- The sloping control face of a standing operator's desk, leaning back 24.5° from upright.
- It rests on a sill and is welded between side cheeks whose inner faces are 1,316 apart. It may run up to 490 along the slope.
- A monitor recess, 580 wide, opens in the middle from the sill up to 465.
- It carries twelve 22 mm controls: five green buttons, one red, four jog buttons for two axes, and two emergency stops with 52 heads, one on each side. One stop has a 90 disc under it.
- It also carries a touch panel of 230 x 150, with a cable at its middle and M4 threads 90 either side, and a storage tray of 250 x 180 outside, with 2 mm walls, welded on from behind.
- Load: a slap on a stop button.
- 30 a year.

Everything here is holes in one plane, so the panel is a flat 2 mm DC01 sheet, laser cut in one go and never folded. It is one piece, not two: a 23 high strip above the monitor joins left and right fields and keeps them in line for welding.

Buttons take 22.5 holes. On the left, three green ones and a stop stand about 105 apart under the touch panel. On the right, a column at 95 to 105 pitch ends in the stop with the disc, which stays 45 clear of the red button's head. The four jog buttons form a cross, 60 from its middle, so their places show the direction.

The tray's opening is 246 x 176, so the sheet covers the edges of its walls. The touch panel needs only a cable hole and two 4.5 screw holes.

CAD program (CadQuery, mm):

```python
"""Button panel. y runs up the slope, the face is z = 0."""

import cadquery as cq

SIDES = (1, -1)
CLEAR = {3: 3.4, 4: 4.5, 5: 5.5, 6: 6.6, 8: 9, 10: 11, 12: 13.5}
SHEET = 2
BAND_X = 660
NICHE_HALF = 290
PANEL_L = 488
NICHE_L = 465
POCKET = (520, 370, 250, 180, 80)
TOUCH_PANEL = (-505, 350, 230, 150)
BUTTONS = [("Green button", -560, 205), ("Green button", -450, 205), ("Green button", -560, 100), ("Stop button", -450, 100), ("Green button", 350, 380), ("Green button", 350, 285),
           ("Red button", 350, 190), ("Stop button", 350, 85), ("Jog button", 540, 200), ("Jog button", 540, 80), ("Jog button", 480, 140), ("Jog button", 600, 140)]
BUTTON_HOLE = 22.5


def both_halves(half):
    return half + [(-a, b) for a, b in half[::-1]]


pocket = (
    cq.Workplane("XY")
    .box(POCKET[2] - 2 * SHEET, POCKET[3] - 2 * SHEET, SHEET, centered=(True, True, False))
    .edges("|Z")
    .fillet(2)
    .translate((POCKET[0], POCKET[1], -SHEET))
)

part = (
    cq.Workplane("XY")
    .polyline(both_halves([(NICHE_HALF, NICHE_L), (NICHE_HALF, 0), (BAND_X - SHEET, 0), (BAND_X - SHEET, PANEL_L)]))
    .close()
    .extrude(-SHEET)
    .cut(pocket)
    .pushPoints([(u, v) for _, u, v in BUTTONS] + [TOUCH_PANEL[:2]])
    .circle(BUTTON_HOLE / 2)
    .cutBlind(-SHEET)
    .pushPoints([(TOUCH_PANEL[0] + s * 90, TOUCH_PANEL[1]) for s in SIDES])
    .circle(CLEAR[4] / 2)
    .cutBlind(-SHEET)
)

result = part
```
